Small fork end that links a steering rod to a lever on a model aircraft's control surface. Datum: the middle of the lever's pin; x runs along the rod; sizes in mm.

- Lever: blade 1 thick with a 1.05 hole.
- Pin: 1 diameter, 4 long, one end knurled to 1.2 so that it stays in the fork.
- Rod: M1.4 x 0.3 thread, 12 long, nominally ending at x = 13. It may need to come up to 3 closer.
- A silicone keeper, 4.5 long, slips over the fork and stretches to 4 diameter.
- Force: 15 N in push and pull.
- Turning the fork on the rod must trim the surface in steps under 1°, with the pin 12.5 from the hinge.
- The bench must be able to unhook it without tools.
- Make 6,000 a year.

Unhooking by hand means that the fork must spring open, so I mould it in unfilled nylon; a glass-filled grade would be stiffer and more brittle.

The barrel is 4 mm across to suit the keeper. A 1.6 mm slit leaves 0.3 mm on each side of the lever and runs back to x = 9.5, which gives the cheeks length to bend. The pin's knurl bites into one cheek, and the other slips off its plain end. The keeper holds them shut.

The shank reaches x = 21 and tapers from 3.4 to 2.8 mm. After a plain lead-in of 2.5 mm it is tapped through to the slit. The rod fills 5.5 mm of thread and can go 3.5 mm further. Shear in the thread is about 15 N / 12 mm² = 1.2 MPa.

Half a turn moves the pin 0.15 mm: 0.15 / 12.5 rad, or 0.7 degrees.

The part in build123d (millimetres):

```python
"""Clevis. Its origin is the middle of the pin."""

import functools
from build123d import *

ROD_MAJOR = 1.4
PIN_D = 1
PIN_LENGTH = 4
CLEVIS_D, CLEVIS_GAP, CLEVIS_END, CLEVIS_SLIT, CLEVIS_BARREL = 4, 1.6, 2.2, 9.5, 10  # lengths from the pin; the cheeks spring apart to unhook it
SHANK_D, SHANK_END, ROD_LEAD_IN = (3.4, 2.8), 21, (1.5, 2.5)


@functools.cache
def clevis_blank():
    with BuildPart() as blank:
        with BuildSketch(Plane.XY) as outline:
            Polygon((-CLEVIS_END, 0), (SHANK_END, 0), (SHANK_END, SHANK_D[1] / 2 - 0.3), (SHANK_END - 0.3, SHANK_D[1] / 2), (CLEVIS_BARREL + 1, SHANK_D[0] / 2),
                    (CLEVIS_BARREL, CLEVIS_D / 2), (-CLEVIS_END, CLEVIS_D / 2), align=None)
            fillet(outline.vertices().sort_by_distance((-CLEVIS_END, CLEVIS_D / 2))[0], 1)
        revolve(axis=Axis.X)
        Box(2 * CLEVIS_SLIT, CLEVIS_GAP, 2 * CLEVIS_D, mode=Mode.SUBTRACT)
    return blank.part


with BuildPart() as clevis:
    add(clevis_blank())
    Cylinder(PIN_D / 2, 2 * PIN_LENGTH, rotation=(90, 0, 0), mode=Mode.SUBTRACT)
    with Locations(Plane.YZ.offset(SHANK_END)):
        CounterBoreHole(ROD_MAJOR / 2, ROD_LEAD_IN[0] / 2, ROD_LEAD_IN[1], SHANK_END - CLEVIS_SLIT + 1)  # M1.4

result = clevis.part
```
